This plate closes the gear case on one side of a sewer crawler and carries the outer wheel bearings. Datum: x outward from the centre plane, y rearward from the middle axle, z from the floor. 200 a year.

- Brass housing face: x 38, y −167 to 180, z 21 to 106; M3 threads at y ±29 and ±101 (z 63.5 ±31), ±146 (±36).
- Bearings 25 × 42 × 9: y 0, ±130, z 63.5, outer face x 55.5. Each takes up to 1.14 kN.
- Shaft seals 25 × 32 × 4, x 56.2 to 60.2. A V-ring lip, 38 across, runs on a face at x 60.2.
- Gears to x 44.5: 62.5 across on the axles, 72.5 at y ±65. The latter have 20 mm hubs to x 48.4, on 7.94 pins to x 51.6, which locate the plate.
- Turning wheel skirts, 51 inside, start at x 56.5.
- Top covers: M3 at x 42.5, y −113, −35, 35.
- 35 m of water outside; nothing beyond x 62.

The plate touches a brass housing in sewage, so it is brass as well, nickel-plated, and milled from bar.

It is 9 mm thick, with a 7 mm pocket that follows the five gears. The 2 mm left is stiffened by the bosses: the widest free ring round an idler boss is 12.5 mm, from radius 24.5 to 37. Nothing holds that boss from within, so the ring also carries the water's push on it, and at 35 m sees about 0.75 × 0.345 × (37² − 24.5²)/2² = 50 MPa. About half of its rim opens into the next gears' pockets; if the other half bore it all, that would be some 100 MPa, still under the 125 MPa at which soft free-cutting brass yields. The O-ring groove follows the same outline, and the screws sit outside it, most of them in the nips between the gears.

Each axle boss steps from 54 to 48 to 42 mm. The 48 mm step reaches under the wheel's skirt with 1.5 mm of play, which makes a path that grit has to turn through. The bearing goes in from inside against a shoulder; the seal goes in from outside. The idler bosses are hollow, to clear the gear hubs, and end in 8 mm sockets that slip over the pins.

CAD program (build123d, mm):

```python
"""Left side plate."""

import functools
import math
from build123d import *

PITCH = {2: 0.4, 2.5: 0.45, 3: 0.5, 4: 0.7, 5: 0.8, 6: 1, 9.7: 0.907}  # ISO coarse; 9.7 is the 1/8 inch pipe thread
CLEAR = {2: 2.4, 2.5: 2.9, 3: 3.4, 4: 4.5, 6: 6.6}  # ISO 273 medium
CORE = {2: 1.6, 2.5: 2.05, 3: 2.5, 4: 3.3, 5: 4.2, 6: 5, 9.7: 8.8}  # tap drills
FACE_GROOVE = 2.4
FACE_DEPTH = 1.4
BEARING_PRESS = 0.01
LEAD = 0.3  # lead-in chamfers
WHEEL_BEARING = (25, 42, 9)  # 6905, in the side plate; with the axle's inner bearing, in the housing, it can bear 1.3 kN on the wheel's tread
AXLE_SEAL = (25, 32, 4)
AXLE_Z, AXLE_PITCH = 63.5, 130
AXLES_Y, IDLERS_Y = (-AXLE_PITCH, 0, AXLE_PITCH), (-AXLE_PITCH / 2, AXLE_PITCH / 2)
FRONT, REAR, BELLY, DECK = -167, 180, 21, 106
HALF, SIDE, BOSS_X = 38, 47, 55.5  # half widths over housing, side plates and axle bosses
CHIN = ((FRONT, 40), (-150, BELLY))  # the lower front corner, as (y, z)
BROW = ((-149, DECK), (FRONT, 74))  # the side plates' upper front corner
SEAL_LAND = 2.3  # from a wall to the middle of its seal groove
SHOULDERS_D, SHOULDER_RELIEF = (29, 36), 0.2  # they clear the inner rings of an axle's two bearings
GEAR_ROOM, NIP_R = (32, 37), 10  # radii of the pocket round axle gears and idlers; radius of the seal between them
GEAR_POCKET_X = HALF + 7
AXLE_BOSS_D, IDLER_BOSS_D, IDLER_BOSS_X, IDLER_CONE = 54, 49, 54.5, 6.5
IDLER_HOLLOW = (14, 38, 52)  # ring pocket in the boss: inside, outside and floor
BEARING_NOSE = (48, 58.5)
SEAL_NOSE_D, SEAL_X, SEAL_SHOULDER_D = 42, (56.2, 60.2), 29  # the seal's seat, from its shoulder to the face that the V-ring runs on
SIDE_SCREWS = [(way * y, AXLE_Z + up * z) for way in (-1, 1) for y, z in ((29, 31), (101, 31), (146, 36)) for up in (-1, 1)]
SIDE_SCREW_X = SIDE - 3.2
COVER_SCREW_X = 42.5
COVER_SCREWS_Y = (-113, -35, 35)
ROW_X = (HALF + 0.5, HALF + 6.5)
IDLER_BUSH = (8, 12, 10)
IDLER_SOCKET = 8
IDLER_SOCKET_X = 53
X = Vector(1, 0, 0)
Z = Vector(0, 0, 1)
LOW = (Align.CENTER, Align.CENTER, Align.MIN)


def at(point, way):
    """The place at a point whose z runs along way."""
    return Plane(origin=point, z_dir=way).location


def facing(way, points):
    return Locations(*[at(point, way) for point in points])


def spun(points):
    return Solid.revolve(Face(Wire.make_polygon([(r, 0, z) for r, z in points])), 360, Axis.Z)


class Turned(BasePartObject):
    """A stepped round along z from start: (diameter, end) for each step outside and in the bore. Edges that face an end are chamfered."""

    def __init__(self, start, *steps, bore=(), edge=LEAD, mode=Mode.ADD):
        outside, inside, z = [], [], start
        for k, (d, end) in enumerate(steps):
            low, high = max([0, *(s[0] for s in steps[:k])]), max([0, *(s[0] for s in steps[k + 1:])])
            a, b = (edge * (d - other > 4 * edge and end - z > 2 * edge) for other in (low, high))
            outside += [(d / 2 - a, z), (d / 2, z + a), (d / 2, end - b), (d / 2 - b, end)]
            z = end
        z = start
        for k, (d, end) in enumerate(bore or [(0, steps[-1][1])]):
            a, b = edge * (d > 0 and k == 0), edge * (d > 0 and k == len(bore) - 1)
            inside += [(d / 2 + a, z), (d / 2, z + a), (d / 2, end - b), (d / 2 + b, end)]
            z = end
        super().__init__(spun(dict.fromkeys(outside + inside[::-1])), mode=mode)


class Drilled(BasePartObject):
    """A stepped hole down from its place: (diameter, depth) for each step, with a 90 degree lead-in or countersink."""

    def __init__(self, *steps, lead=0):
        points, depth = [(0, 0), (steps[0][0] / 2 + lead, 0)], lead
        for d, end in steps:
            points += [(d / 2, -depth), (d / 2, -end)]
            depth = end
        super().__init__(spun(dict.fromkeys([*points, (0, -depth)])), mode=Mode.SUBTRACT)


class Tapped(Drilled):
    """A blind thread, drilled a little over 1.5 pitches deeper."""

    def __init__(self, d, depth):
        super().__init__((d, depth), (CORE[d], depth + round(1.5 * PITCH[d] + 0.15, 1)))


def seat(bearing, tight=BEARING_PRESS):
    """The diameter and depth of the bore that takes a bearing or bush."""
    return bearing[1] - tight, bearing[2]


def band(area, width):
    """The strip of that width along the rim of a sketch."""
    with BuildSketch() as strip:
        add(area)
        offset(amount=width / 2)
        add(Face(area.face().outer_wire().offset_2d(-width / 2)), mode=Mode.SUBTRACT)
    return strip.sketch


@functools.cache
def gear_row(grow):
    """The outline round one side's five gears, as (y, z)."""
    with BuildSketch() as row:
        for places, radius in zip((AXLES_Y, IDLERS_Y), GEAR_ROOM):
            with Locations(*[(y, AXLE_Z) for y in places]):
                Circle(radius + grow)
        fillet([v for v in row.vertices() if abs(v.Y - AXLE_Z) > 1], NIP_R + SEAL_LAND - grow)
    return row.sketch


@functools.cache
def make_left_side_plate():
    with BuildPart() as plate:
        with BuildSketch(Plane.YZ.offset(HALF)):
            Polygon((REAR, BELLY), (REAR, DECK), *BROW, *CHIN, align=None)
        extrude(amount=SIDE - HALF)
        with facing(X, [(0, y, AXLE_Z) for y in AXLES_Y]):
            Turned(HALF, (AXLE_BOSS_D, BOSS_X), BEARING_NOSE, (SEAL_NOSE_D, SEAL_X[1]), edge=1)
        with facing(X, [(0, y, AXLE_Z) for y in IDLERS_Y]):
            Turned(HALF, (IDLER_BOSS_D, IDLER_BOSS_X - IDLER_CONE), edge=0)
        with facing(X, [(IDLER_BOSS_X - IDLER_CONE, y, AXLE_Z) for y in IDLERS_Y]):
            Cone(IDLER_BOSS_D / 2, IDLER_BOSS_D / 2 - IDLER_CONE * math.tan(math.radians(30)), IDLER_CONE, align=LOW)
        extrude(Plane.YZ.offset(HALF) * gear_row(0), GEAR_POCKET_X - HALF, X, mode=Mode.SUBTRACT)
        extrude(Plane.YZ.offset(HALF) * band(gear_row(SEAL_LAND), FACE_GROOVE), FACE_DEPTH, X, mode=Mode.SUBTRACT)
        with facing(-X, [(GEAR_POCKET_X, y, AXLE_Z) for y in AXLES_Y]):
            Drilled((seat(WHEEL_BEARING)[0], BOSS_X - GEAR_POCKET_X), (SHOULDERS_D[1], BOSS_X + SHOULDER_RELIEF - GEAR_POCKET_X), (SEAL_SHOULDER_D, SEAL_X[1] - GEAR_POCKET_X), lead=LEAD)
        with facing(X, [(SEAL_X[1], y, AXLE_Z) for y in AXLES_Y]):
            Drilled((AXLE_SEAL[1], SEAL_X[1] - SEAL_X[0]), lead=LEAD)
        with facing(X, [(0, y, AXLE_Z) for y in IDLERS_Y]):
            Turned(GEAR_POCKET_X, IDLER_HOLLOW[1:], bore=[IDLER_HOLLOW[::2]], edge=0, mode=Mode.SUBTRACT)
        with facing(-X, [(GEAR_POCKET_X, y, AXLE_Z) for y in IDLERS_Y]):
            Drilled((IDLER_HOLLOW[1], ROW_X[0] + IDLER_BUSH[2] + 0.2 - GEAR_POCKET_X), (IDLER_SOCKET, IDLER_SOCKET_X - GEAR_POCKET_X))
        with facing(X, [(SIDE, *p) for p in SIDE_SCREWS]):
            Drilled((6, SIDE - SIDE_SCREW_X), (CLEAR[3], SIDE - HALF))
        with facing(Z, [(COVER_SCREW_X, y, DECK) for y in COVER_SCREWS_Y]):
            Tapped(3, 7)
    return plate.part


result = make_left_side_plate()
```
